Two idler gears drive a cable stripper's blade shaft from the side, and this part holds their studs on the right side frame. Positions are from the shaft's lowest axis, y to the rear and z up. The studs stand at (78.4, −74) and (80, 6). Each has a 32 mm collar and is drawn down by an M10 bolt. The upper one carries 1350 N, with its gear's middle 37 mm out from the frame. The frame offers M8 threads at y = 49, z = 0, −40 and −80, and 6 mm dowels at z = 32 and −96. A sliding block works in the frame forward of y = 38. The part must also close the rear of the gear guard's open side: inside radius 138.5 about the axis, running straight down behind, with a bracket below z = −124. There are 300 a year.

Gear centres have to stay true under load, and the same piece must keep fingers out. One 12 mm steel plate does both. Its outline follows the guard with 2 mm to spare and stops at y = 39, clear of the sliding block.

The upper stud's load acts 31 mm from the middle of the plate: 1350 × 31 is 42 N m. Over some 80 mm of plate that is about 22 MPa, a tenth of the steel's yield. The thickness also leaves 10 mm of M10 thread below each stud's seat.

The outline is laser cut. Seats, threads and dowel holes are then made in one set-up, since their spacing sets the mesh. Each collar drops into a seat 32 mm wide and 2 mm deep, so the bolt only clamps. The dowel holes are 6.03 mm, a slip fit: the plate comes off and goes back to the same place.

The part in OpenSCAD (millimetres):

```openscad
// Idler plate, drawn flat: x runs to the rear and y up, and z = 0 is the face that lies on the frame.

$fn = 96;

ROLLER_Z = 660;
CENTRES = 90;
BLADE_Z = ROLLER_Z + CENTRES;  // the blade shaft at its lowest
LIFT = 12;
WINDOW = 76;
JAMB_Y = 49;
PLATE_CORNER = 4;
MODULE = 4;
GEAR_TEETH = 20;
GEAR_D = MODULE * GEAR_TEETH;
IDLER_Z = BLADE_Z + LIFT / 2;
IDLERS = [
    [round(10 * sqrt(pow(GEAR_D, 2) - pow(IDLER_Z - GEAR_D - ROLLER_Z, 2))) / 10, IDLER_Z - GEAR_D],  // lower idler
    [GEAR_D, IDLER_Z]  // upper idler
];
BUSH_FLANGE_D = 32;
STUD_SEAT = 2;
STUD_BOLT = 10;
IDLER_PLATE = 12;
IDLER_PLATE_Y = WINDOW / 2 + 1;
IDLER_BOLT_Z = [670, 710, 750];
DOWEL_Z = [654, 782];
DOWEL_FREE = 6.03;
GUARD_SHEET = 1.5;
GEAR_GUARD_R = 140;
SHIELD_GAP = 2;
SHIELD_FOOT = 630;
CLEAR_M8 = 9;
eps = 0.01;

// A hole of that depth, down from the origin and open at the top.
module drill(d, depth) {
    translate([0, 0, -depth])
        cylinder(d = d, h = depth + eps);
}

// It fills the gear guard's inner side behind the frame's window; the origin is on the blade shaft's axis.
module idler_plate_outline() {
    r = GEAR_GUARD_R - GUARD_SHEET - SHIELD_GAP;
    foot = SHIELD_FOOT - BLADE_Z;
    offset(r = PLATE_CORNER)
        offset(delta = -PLATE_CORNER)
            intersection() {
                union() {
                    circle(r, $fn = 360);
                    translate([0, foot])
                        square([r, -foot]);
                }
                translate([IDLER_PLATE_Y, foot])
                    square([r, 3 * r]);
            }
}

difference() {
    linear_extrude(IDLER_PLATE)
        idler_plate_outline();

    for (p = IDLERS)
        translate([p[0], p[1] - BLADE_Z, IDLER_PLATE]) {
            drill(BUSH_FLANGE_D, STUD_SEAT);
            drill(STUD_BOLT, IDLER_PLATE + eps);
        }

    for (z = IDLER_BOLT_Z)
        translate([JAMB_Y, z - BLADE_Z, IDLER_PLATE])
            drill(CLEAR_M8, IDLER_PLATE + eps);

    for (z = DOWEL_Z)
        translate([JAMB_Y, z - BLADE_Z, IDLER_PLATE])
            drill(DOWEL_FREE, IDLER_PLATE + eps);
}
```
